The rover's front beam rocks 16 degrees each way on a shaft, and this housing holds that shaft's bearings at the nose of the chassis. Datum: the pivot axis and the housing's front face.

Two bearings, 25 × 47 × 12, go in from the front, the first flush with the face and the second 56 mm behind it. A loose sleeve, 44 mm long, keeps their outer rings apart. The shaft's locknut, 38 mm across, goes on from the rear and turns against the second bearing's inner ring, partly inside the housing. A round plate on the front face retains them, with four M4 screws at 22 mm to each side and 22 mm up and down. Two chassis rails, 25 mm square and level with the axis, have their inner faces 38 mm to each side at the front face and spread by 7 degrees each toward the rear. Each takes three M5 screws, at 16.5, 41.5 and 66.5 mm along it. A battery box rests 30 mm above the axis, held by two M4 screws 32 mm to each side and 52 mm back.

The beam applies up to 140 N m across the pivot. Three a year.

140 N m over a 56 mm span loads each bearing with 2.5 kN, so both seats must be in line. I bore them as one 47 mm hole, 68 mm deep, in a single setting. A 42 mm hole through the rear leaves a 6 mm shoulder for the second bearing's outer ring, and clears the locknut by 2 mm all round.

The block is milled from solid 6061-T6, since a casting makes no sense for three. It is 74 mm long, long enough for the last rail screw. The sides follow the rails' 7 degrees, so it widens from 76 to 94 mm and the rails bolt flat against it without wedges.

At 60 mm high it brings the top to the battery box and leaves 6.5 mm of wall over the bore. All threads are blind and end short of the bore, so dirt can't reach the bearings through them. The bore's mouth has a 0.5 mm chamfer to start the bearings.

CAD program (build123d, mm):

```python
"""Pivot housing. About the pivot axis; y from its front face."""

import math
from build123d import *

PITCH = {2: 0.4, 2.5: 0.45, 3: 0.5, 4: 0.7, 5: 0.8, 6: 1, 8: 1.25}
LEAD_IN = 0.5
BOLT_PITCH = 25
PIVOT_BEARING = (25, 47, 12)
PIVOT_SPAN = 56
BLOCK_Y, BLOCK_L, BLOCK_H, BLOCK_HALF, BLOCK_SCREW = 48, 74, 60, 38, 22
RAIL_ANGLE, RAIL_BOLT = 7, 16.5  # the two rails spread toward the rear
FRONT_BOX_SCREWS = (32, 100)


def sin(a):
    return math.sin(math.radians(a))


def cos(a):
    return math.cos(math.radians(a))


def tan(a):
    return math.tan(math.radians(a))


def corners(x, y):
    return [(x, y), (-x, y), (-x, -y), (x, -y)]


def both(points):
    """The points and their mirror images, in order round an outline."""
    return [*points, *[(-p[0], *p[1:]) for p in reversed(points)]]


Y = Vector(0, 1, 0)
Z = Vector(0, 0, 1)
HIGH = (Align.CENTER, Align.CENTER, Align.MAX)


def at(point, out=Z, x=None):
    """A place whose z points along out."""
    return Plane(origin=point, z_dir=out, x_dir=x).location


def on(z, points, out=Z):
    return [at((*p, z), out) for p in points]


def outline(points, plane=Plane.XY):
    """A sketch through (x, y) or (x, y, corner radius)."""
    with BuildSketch() as sketch:
        Polygon(*[p[:2] for p in points], align=None)
        for p in points:
            if len(p) > 2:
                fillet(sketch.vertices().sort_by_distance((*p[:2], 0))[0], p[2])
    return plane * sketch.sketch


def drill(d, depth, places, point=False):
    """Holes that go in against each place's z."""
    with Locations(*places):
        Cylinder(d / 2, depth, align=HIGH, mode=Mode.SUBTRACT)
        if point:
            with Locations((0, 0, -depth)):
                Cone(0, d / 2, d / 2 / tan(59), align=HIGH, mode=Mode.SUBTRACT)


def tap(d, depth, places):
    """Blind threads, drilled three pitches deeper."""
    drill(d, depth, places)
    drill(round(d - PITCH[d], 2), depth + 3 * PITCH[d], places, point=True)


PIVOT_SEAT = BLOCK_Y + PIVOT_SPAN + PIVOT_BEARING[2]
RAIL_BOLTS = [RAIL_BOLT + BOLT_PITCH * k for k in range(3)]

rear, seat = BLOCK_HALF + BLOCK_L * tan(RAIL_ANGLE), PIVOT_SEAT - BLOCK_Y
with BuildPart() as housing:
    extrude(outline(both([(BLOCK_HALF, 0), (rear, BLOCK_L)])), BLOCK_H / 2, both=True)
    drill(42, BLOCK_L, [at((0, 0, 0), -Y)])
    drill(PIVOT_BEARING[1], seat, [at((0, 0, 0), -Y)])
    chamfer(housing.edges().filter_by(GeomType.CIRCLE).sort_by(Axis.Y)[0], LEAD_IN)
    tap(4, 8, [at((x, 0, z), -Y) for x, z in corners(BLOCK_SCREW, BLOCK_SCREW)])
    tap(4, 10, on(BLOCK_H / 2, [(s * FRONT_BOX_SCREWS[0], FRONT_BOX_SCREWS[1] - BLOCK_Y) for s in (1, -1)]))
    tap(5, 11.5, [at((s * (BLOCK_HALF + d * sin(RAIL_ANGLE)), d * cos(RAIL_ANGLE), 0), (s * cos(RAIL_ANGLE), -sin(RAIL_ANGLE), 0)) for d in RAIL_BOLTS for s in (1, -1)])

result = housing.part
```
